The track of a small indoor stunt car: it has to grip carpet and hard floors, soften landings and never slip on its drive wheel. There is no tensioner.

It runs round two equal wheels with axles 103 mm apart. Measured from a wheel's axis and middle plane, the drum has a radius of 34 mm and flanges at ±9.4 mm that rise to 36 mm. Each drum has 17 evenly spaced pockets, 5 mm wide along the rim, reaching at least 4.8 mm to each side of the middle plane and in to a radius of 27.8 mm. The belt goes on sideways before the outer flanges.

Drive torque is 0.12 N m at a wheel, with shocks of 0.2 N m, both ways. Speed is up to 1.45 m/s. A landing presses 330 N on one wheel. Nothing may stand more than 45 mm from the line between the axles. We need 100,000 a year.

Without a tensioner, friction can't be trusted, so inner teeth carry the pull. With a 1.2 mm web the pitch radius is 34.6 mm and the belt is 423.4 mm long. The pockets are 12.79 mm apart there, so 33 teeth fit, at 12.83 mm.

Each tooth is 4.2 mm thick at its root and 5.5 mm high, 0.7 mm short of the pocket's floor. It is 6 mm wide with bevelled ends. The belt is 17 mm wide and can shift 0.9 mm either way, and the teeth still find their pockets.

Shock pull is 0.2 / 0.0346 = 5.8 N, about 0.3 MPa in the web. So the material can be chosen for grip: soft TPE. Forty cleats, 4 mm high and narrowing from 5.2 to 3 mm, bite into carpet and cushion landings.

It is moulded endless, in the outline it has on the wheels. Everything drafts both ways from the middle plane, where the mould parts.

The part in build123d (millimetres):

```python
"""Belt. The origin lies midway between the two axles, in the belt's middle plane; the axles run along z."""

from math import degrees, pi
from build123d import *

DRAFT = 1
CORE_DRAFT = 0.5  # web and cleats
WHEELBASE = 103
AXLE_X = WHEELBASE / 2
DRUM_R = 34
BELT_WIDTH, BELT_WEB = 17, 1.2
CLEATS, CLEAT_HEIGHT, CLEAT_ROOT, CLEAT_TIP, CLEAT_ROUND = 40, 4, 5.2, 3, 0.8
TEETH, TOOTH_HEIGHT, TOOTH_ROOT, TOOTH_TIP, TOOTH_WIDTH, TOOTH_ROUND = 33, 5.5, 4.2, 1.2, 6, 0.5
TOOTH_LEAD = 0.8  # a tooth narrows by this on each side toward its tip
FIRST_CLEAT, FIRST_TOOTH = 1.5, 4  # along the upper run, from its middle
PITCH_R = DRUM_R + BELT_WEB / 2
BELT_LENGTH = 2 * WHEELBASE + 2 * pi * PITCH_R


def on_belt(s):
    """The place s along the belt's pitch line from the middle of the upper run; its y points outward."""
    half, s = divmod((s + AXLE_X) % BELT_LENGTH, BELT_LENGTH / 2)
    wrap = degrees(max(s - WHEELBASE, 0) / PITCH_R)
    return Rot(0, 0, 180 * half) * Pos(min(s, WHEELBASE) - AXLE_X, 0) * Rot(0, 0, -wrap) * Pos(0, PITCH_R)


def belt_lug(root, tip, height, radius, width, draft, lead=0):
    """A cleat or tooth that stands on the web, drafted both ways from the belt's middle; lead bevels its ends."""
    with BuildPart() as lug:
        with BuildSketch() as section:
            with Locations((0, BELT_WEB / 2)):
                Polygon((-root / 2, -BELT_WEB / 2), (root / 2, -BELT_WEB / 2), (root / 2, 0), (tip / 2, height), (-tip / 2, height), (-root / 2, 0), align=None)
            fillet(section.vertices().group_by(Axis.Y)[-1], radius)
        extrude(amount=width / 2, taper=draft)
        if lead:
            with BuildSketch(Plane.YZ):
                with Locations((BELT_WEB / 2, width / 2)):
                    Polygon((0, 0), (height, -lead), (2 * height, 0), align=None)
            extrude(amount=root, both=True, mode=Mode.SUBTRACT)
        mirror(about=Plane.XY)
    return lug.part


cleat = belt_lug(CLEAT_ROOT, CLEAT_TIP, CLEAT_HEIGHT, CLEAT_ROUND, BELT_WIDTH, CORE_DRAFT)
tooth = belt_lug(TOOTH_ROOT, TOOTH_TIP, TOOTH_HEIGHT, TOOTH_ROUND, TOOTH_WIDTH, DRAFT, TOOTH_LEAD)
with BuildPart() as belt:
    with BuildSketch():
        SlotCenterToCenter(WHEELBASE, 2 * (DRUM_R + BELT_WEB))
    extrude(amount=BELT_WIDTH / 2, taper=CORE_DRAFT)
    with BuildSketch():
        SlotCenterToCenter(WHEELBASE, 2 * DRUM_R)
    extrude(amount=BELT_WIDTH / 2, taper=-CORE_DRAFT, mode=Mode.SUBTRACT)
    mirror(about=Plane.XY)
    with Locations(*[on_belt(FIRST_CLEAT + k * BELT_LENGTH / CLEATS) for k in range(CLEATS)]):
        add(cleat)
    with Locations(*[on_belt(FIRST_TOOTH + k * BELT_LENGTH / TEETH) * Rot(0, 0, 180) for k in range(TEETH)]):
        add(tooth)

result = belt.part
```
